A long strut holds a tilting mast upright; an electric cylinder at its lower end changes its length. This job is the member between the two end fittings.

Everything is measured along the strut from the lower pin. The upper pin is at 1,964 mm with the mast plumb. The cylinder and its fitting reach up to 260 mm, and the upper fitting starts at 1,915 mm. Both fittings have an internal M16 thread and a round shank that enters your part by 25 mm; the shank is turned to suit, but can't be under 22 mm in diameter.

The member passes a slot 44 mm wide in a cabinet's top, with a rubber gaiter round it. Two parts on the mast come within 18 mm of the strut's axis: the flange of a winch's gearbox, beside it at 1,180 mm, and a rope sheave, behind it at about 1,800 mm when the mast is tilted right back. The force is up to 3,600 N, in push or pull, and both pins are free to turn. Splashes of mortar. 200 a year.

At this length buckling decides, not stress. A tube puts its steel where it helps and takes the fittings inside.

I choose 32 x 2 mm in S235. Its second moment of area is 21,300 mm⁴. Over 1,964 mm between free pins it buckles at π² x 210,000 x 21,300 / 1,964² = 11.4 kN, 3.2 times the greatest push. A 25 x 2 mm tube would manage 5.2 kN, only 1.4 times, which is too little for a strut that may get knocked on site. Plain compression is 3,600 N / 188 mm² = 19 MPa, so a stronger steel would gain nothing.

The 28 mm bore leaves the fittings a solid wall round their M16 threads. The outside leaves 6 mm on each side in the slot, but only 2 mm to the gearbox flange and the sheave, so a thicker tube is out. Tube is commonly sold with a bow of up to 1.5 mm per metre, which is 2.5 mm here and could touch the flange. The strut must therefore be straight to 1 mm over its length, after welding too; the greatest push bends that to 1 / (1 - 3.6 / 11.4) = 1.5 mm, which still clears.

The tube is sawn square to 1,655 mm and, if it is that straight, needs no other work. The fittings are welded in, and the whole is powder coated against the mortar.

The model, in FreeCAD:

```python
"""Strut tube. z = 0 is its lower end, 260 mm up the strut from the lower pin."""

import FreeCAD as App
import Part
from FreeCAD import Vector

STRUT_D = 32
STRUT_WALL = 2
STRUT_L = 1655

outside = Part.makeCylinder(STRUT_D / 2, STRUT_L)
bore = Part.makeCylinder(STRUT_D / 2 - STRUT_WALL, STRUT_L)

result = outside.cut(bore)
Part.show(result)
```
